Each of a gripper's three legs joins an upper and a lower plate and carries a finger's hinge at its foot. Taking heights from the top of the lower plate and radii from the tool's axis, the hinge is a 4 mm tangential pin at 27 mm radius, 11 mm down, in two flanged bushes 5.5 mm outside with 0.75 mm flanges, sold to be pressed into an H7 bore, inside a slot 8.7 mm wide whose floor is 5 mm from the pin's axis; the lower plate is 5 mm thick, with a notch 7.1 mm wide whose floor is at 28.5 mm radius and has a radial M3 thread at mid-thickness; the upper plate starts at 62.5 mm, with a pocket 7.1 mm wide and 2.7 mm deep, from 14.5 to 26.5 mm radius, and a hole for an M4 screw at 20 mm radius. Between them a spider arm travels from 40.8 to 58.8 mm, with a rounded window 8.6 mm wide from 14 to 30 mm radius for the leg to pass. The hinge takes 40 N along the axis and 10 N radially, or three times that if its finger alone is blocked, and a jerk adds 7 N sideways at the lower plate and 78 N along the leg; we need 1,500 a year.

The hinge eye, the crank and the head all lie in one plane, so I profile the leg from 6061-T6 flat bar. It is 7 mm wide: with two flanges that makes 8.5 mm, leaving 0.1 mm each side in the slot.

The strip is 3.5 mm thick. Its outer face stands at 31.5 mm radius at the lower plate and cranks in to 24 mm, which brings it through the window and under the upper screw. The head thickens to 7 mm to hold the M4 thread.

A groove 0.5 mm deep and 5.1 mm high grips the lower plate's edge, so axial load goes through its shoulders and the M3 screw only clamps. The weakest section is there: 3 mm thick and, beside the 3.4 mm hole, 3.6 mm wide. The sideways load bends it with 7 × 62.5/2 = 219 N mm, about 41 MPa. The 78 N along the leg, off line by the crank's 7.5 mm, adds at most 116 MPa, and the sum is still under the 240 MPa or so at which this alloy yields. The hinge loads the same section from below. With its finger alone blocked, 120 N acts 3 mm off the section's middle and 30 N acts 8.5 mm below the screw: 120 × 3 + 30 × 8.5 = 615 N mm, which with the direct pull makes at most 125 MPa. This doesn't add to the jerk's stress, which comes from above, because the clamped plate between them takes up both.

CAD program (CadQuery, mm):

```python
"""Leg."""

import math
import cadquery as cq

LEAD_IN = 0.3  # chamfer of bores, slots and seats
MOUTH = 0.2  # chamfer of tapped holes
EDGE = 0.3  # broken edge of milled pieces
MILLED_PLAY = 0.1
M3 = 3
M4 = 4
TAP_DRILL = {M4: 3.3}
CLEAR = {M3: 3.4}
EYE_D, EYE_BORE, EYE_W = 9, 5.5, 7
LEG_T, LEG_R, LEG_TOP_R = 3.5, 31.5, 24  # thickness; outer face below and above the crank
CRANK_LOW, CRANK_HIGH, CRANK_BEND = 34, 44, 10
HEAD_W, HEAD_H = 7, 8.5
HINGE_R, HINGE_Z = LEG_R - EYE_D / 2, -11
LEG_NECK = 2.2  # blend into the eye
LEG_LAP = 0.5  # groove that takes the lower plate
LEG_THREAD, LEG_DRILL = 6, 7.5
PLATE_T = 5
NOTCH_R = LEG_R - LEG_T + LEG_LAP
TOP_Z = 62.5
LEG_CIRCLE = 40
LEG_SEAT = 2.7
LEG_TOP = TOP_Z + LEG_SEAT


def near(*points):
    """Selects the cross edges of the profile nearest to two or more of its corners."""
    first, *others = [cq.selectors.NearestToPointSelector((x, 0, z)) for x, z in points]
    for other in others:
        first = first + other
    return first


def leg_blank():
    inner, top_inner, head_low = LEG_R - LEG_T, LEG_TOP_R - LEG_T, LEG_TOP - HEAD_H
    cove = HEAD_W - LEG_T
    drop = LEG_T * math.tan(math.atan2(LEG_R - LEG_TOP_R, CRANK_HIGH - CRANK_LOW) / 2)
    hollow = [(LEG_TOP_R, CRANK_HIGH), (inner, CRANK_LOW - drop)]
    full = [(LEG_R, CRANK_LOW), (top_inner, CRANK_HIGH - drop)]
    neck = (inner, HINGE_Z + math.sqrt((EYE_D / 2) ** 2 - (inner - HINGE_R) ** 2))
    head_in = LEG_TOP_R - HEAD_W
    cove_mid = cove * math.sqrt(0.5)
    return (
        cq.Workplane("XZ")
        .moveTo(LEG_R, HINGE_Z)
        .lineTo(*full[0])
        .lineTo(*hollow[0])
        .lineTo(LEG_TOP_R, LEG_TOP)
        .lineTo(head_in, LEG_TOP)
        .lineTo(head_in, head_low)
        .threePointArc((head_in + cove_mid, head_low - cove + cove_mid), (top_inner, head_low - cove))
        .lineTo(*full[1])
        .lineTo(*hollow[1])
        .lineTo(*neck)
        .threePointArc((HINGE_R - EYE_D / 2, HINGE_Z), (LEG_R, HINGE_Z))
        .close()
        .extrude(EYE_W / 2, both=True)
        .edges("|Y").edges(near(*hollow)).fillet(CRANK_BEND)
        .edges("|Y").edges(near(*full)).fillet(CRANK_BEND + LEG_T)
        .edges("|Y").edges(near(neck)).fillet(LEG_NECK)
    )


leg = leg_blank().faces("|Y").edges().chamfer(EDGE)

leg = leg.cut(
    cq.Workplane("XZ").center(HINGE_R, HINGE_Z).circle(EYE_BORE / 2).extrude(EYE_W, both=True)
)
leg = (
    leg.edges("%CIRCLE")
    .filter(lambda e: abs(2 * e.radius() - EYE_BORE) < 1e-4)
    .chamfer(LEAD_IN)
)

leg = leg.cut(
    cq.Workplane("XY")
    .box(LEG_T, 2 * EYE_W, PLATE_T + MILLED_PLAY)
    .translate((NOTCH_R - LEG_T / 2, 0, -PLATE_T / 2))
)
leg = leg.cut(
    cq.Workplane("YZ", origin=(LEG_R, 0, -PLATE_T / 2)).circle(CLEAR[M3] / 2).extrude(-LEG_T)
)

leg = (
    leg.faces(">Z").workplane(origin=(LEG_CIRCLE / 2, 0, LEG_TOP))
    .cskHole(M4, M4 + 2 * MOUTH, 90, LEG_THREAD)
    .faces(">Z").workplane(origin=(LEG_CIRCLE / 2, 0, LEG_TOP))
    .hole(TAP_DRILL[M4], LEG_DRILL)
)

result = leg
```
